Cooling air enters a drone's body through two openings in its belly, and each needs a grille that keeps out stones and fingers. The opening is 30 × 14 mm with 2 mm corners at the outer skin, in a wall of painted, die-cast aluminium 1.8 mm thick, and narrows inward with 1° of draft. A self-adhesive, water-repellent mesh, 30 × 14 × 0.2 mm, has to stick to the grille's inner side and be held flat all round. The outside should end flush with the belly. It sees rain, spray and -20 to 50 °C, with no load beyond a knock from below. We need 40,000 a year.

Only a knock loads this piece, so it is a plain PC-ABS moulding for a two-plate tool, without slides. It goes in from inside the body. A plug of 29.5 × 13.5 mm fills the 1.8 mm wall and ends flush outside, and a flange of 32.4 × 16.4 mm, 1 mm thick, stops it from falling through and gives the adhesive a face. The opening narrows to 29.94 × 13.94 mm at its inner edge, so the plug has 0.2 mm a side there. A plug of 29.88 × 13.88 mm would have 0.03 mm, less than a coat of paint takes, let alone the tolerances of casting and moulding.

Seven slots, 1.8 × 10 mm at 3.2 mm pitch, leave bars 1.4 mm wide. The slots narrow to about 1.6 mm at the skin, so the core pulls out easily. That gives about 110 mm² of open area. The slots take up only 21 × 10 mm, which leaves the mesh a bonded rim of 2 mm along its sides and 4.5 mm at its ends.

The model, in OpenSCAD:

```openscad
// Vent grille, drawn upside down: z = 0 is the belly's inner face, and z runs outward to the skin.

$fn = 96;

DRAFT = 1;
WALL = 1.8;  // of the belly, which the plug fills

VENT_SIZE = [30, 14];

// A block with rounded corners, which narrows on the way up by the draft.
module pad(size, height, r, draft = DRAFT) {
    hull()
        for (x = [-1, 1], y = [-1, 1])
            translate([x * (size.x / 2 - r), y * (size.y / 2 - r), 0])
                cylinder(h = height, r1 = r, r2 = r - height * tan(draft));
}

// The same with sharp corners.
module sharp_pad(size, height, draft = DRAFT) {
    by = height * tan(draft);
    linear_extrude(height = height, scale = [1 - 2 * by / size.x, 1 - 2 * by / size.y])
        square(size, center = true);
}

difference() {
    union() {
        pad(VENT_SIZE - 2 * [0.25, 0.25], WALL, 2);  // leaves 0.2 a side at the opening's narrow inner edge, for paint and tolerances
        mirror([0, 0, 1])
            pad(VENT_SIZE + 2 * [1.2, 1.2], 1, 3, 5);
    }
    for (k = [-3:3])
        translate([3.2 * k, 0, -1.1])
            sharp_pad([1.8, 10], 3.1, 2);
}
```
